- A robot's plastic shoulder cover needs holding on its far side. This part ties it to the turret's deck.
- Datum: centre of a flat pad on the deck; x forward, y towards the cover, z up.
- Pad: two M6 threads at x = ±22, y = 0.
- Cover: its flat inner face stands at y = 106. It is held by two M6 screws from outside, at x = 22, z = 56 and at x = −22, z = 61. The rear one is higher because the cover's lower edge rises to the rear. Each screw passes through a steel bush in the cover, 8 mm across, which must stand on this part so that the screw does not crush the plastic.
- Nobody can reach behind the cover with a spanner.
- While a motor is fitted, its socket passes over the part: nothing may stand above z = 66 between x = −5 and 23.
- A hand leaning on the cover may put 100 N on it.
- Coolant splash; 3,000 a year.

Two flat faces at right angles, 106 mm apart from pad to cover, make a bent bracket. At this volume it is laser cut from S235 and bent once, with an inner radius of one thickness. Paint keeps the coolant off the steel.

The foot is the weak part, as it reaches out from the pad. In 4 mm plate, 68 mm wide less two 6.6 mm holes, 100 N gives 100 × 104 / 146 = 71 MPa at the screws. It sags about half a millimetre. In 3 mm plate it would sag more than twice that.

The leg is 65 mm high, which lets the motor's socket pass with 1 mm to spare. That is too low for the rear screw, so an ear rises to 70 mm there, clear of the socket's path. Both screws then have 9 mm of metal above their centres. They enter M6 threads in the plate itself, so no spanner is needed.

Self-clinching nuts would spare the spanner too, but their holes are wrong for the cover's bushes: they are 8.7 mm wide, so the 8 mm bushes would slip in and the screws would crush the plastic. The threads are tapped through the 4 mm plate from 5 mm holes, and the bushes stand on the plate round them. Tightened to 4 N m, a screw pulls with about 4 / (0.2 × 0.006) = 3,300 N, which puts 165 MPa under the 20 mm² end of its bush; S235 bears that.

The model, in OpenSCAD:

```openscad
// Cover bracket.

$fn = 96;
eps = 0.01;

PLATE = 4;  // bends have an inner radius of one thickness
BRACKET_HEEL = 12;
BRACKET_CORNER = 8;
BRACKET_BOLT_CLEARANCE = 6.6;
BRACKET_BOLT_PITCH = 44;
COVER_BRACKET = [68, 102, 65];  // width, foot, height

// an ear lifts the rear screw clear of the cover's rising edge
STAY_EAR_AT = -22;
STAY_EAR = [24, 30];
STAY_EAR_RISE = 5;

COVER_SIDE_BOLT = 6;
COVER_SIDE_SPOTS = [[STAY_EAR_AT, STAY_EAR_RISE], [-STAY_EAR_AT, 0]];  // x, and z from the leg seat
COVER_LEG_SEAT = COVER_BRACKET[2] - 9;

function arc(centre, r, from, to, steps = 24) =
    [for (i = [0 : steps]) let (a = from + (to - from) * i / steps)
        centre + r * [cos(a), sin(a)]];

module rounded_rectangle(size, corner) {
    offset(r = corner)
        square([size[0] - 2 * corner, size[1] - 2 * corner], center = true);
}

// The bent plate from the side: y along the foot, z up the leg.
module bend_profile(foot, height, thickness) {
    bend = [foot - thickness, 2 * thickness];
    polygon(concat(
        [[-BRACKET_HEEL, 0]],
        arc(bend, 2 * thickness, -90, 0),
        [[foot + thickness, height], [foot, height]],
        arc(bend, thickness, 0, -90),
        [[-BRACKET_HEEL, thickness]]
    ));
}

// The leg and its ear from the front, running on below the foot.
module leg_outline(width, height) {
    below = 2 * BRACKET_CORNER;
    translate([0, (height - below) / 2])
        rounded_rectangle([width, height + below], BRACKET_CORNER);
    translate([STAY_EAR_AT, height + STAY_EAR_RISE - STAY_EAR[1] / 2])
        rounded_rectangle(STAY_EAR, BRACKET_CORNER);
}

// A bent bracket: its foot lies on z = 0 round the screws, its leg stands at y = foot.
module angle_bracket(width, foot, height, thickness) {
    difference() {
        intersection() {
            rotate([90, 0, 90])
                linear_extrude(width + 2, center = true)
                    bend_profile(foot, height + STAY_EAR_RISE + 1, thickness);
            translate([0, foot + thickness + 1, 0])
                rotate([90, 0, 0])
                    linear_extrude(foot + thickness + BRACKET_HEEL + 2)
                        leg_outline(width, height);
        }

        // Clearance holes
        for (x = [-1, 1] * BRACKET_BOLT_PITCH / 2)
            translate([x, 0, -eps])
                cylinder(d = BRACKET_BOLT_CLEARANCE, h = thickness + 2 * eps);

        // Threads right through the plate, drawn at their full diameter; M6 is tapped from a 5 mm hole.
        // the cover's 8 mm bushes stand on the plate round these
        for (spot = COVER_SIDE_SPOTS)
            translate([spot[0], foot + thickness + eps, COVER_LEG_SEAT + spot[1]])
                rotate([90, 0, 0])
                    cylinder(d = COVER_SIDE_BOLT, h = thickness + 2 * eps);
    }
}

angle_bracket(COVER_BRACKET[0], COVER_BRACKET[1], COVER_BRACKET[2], PLATE);
```
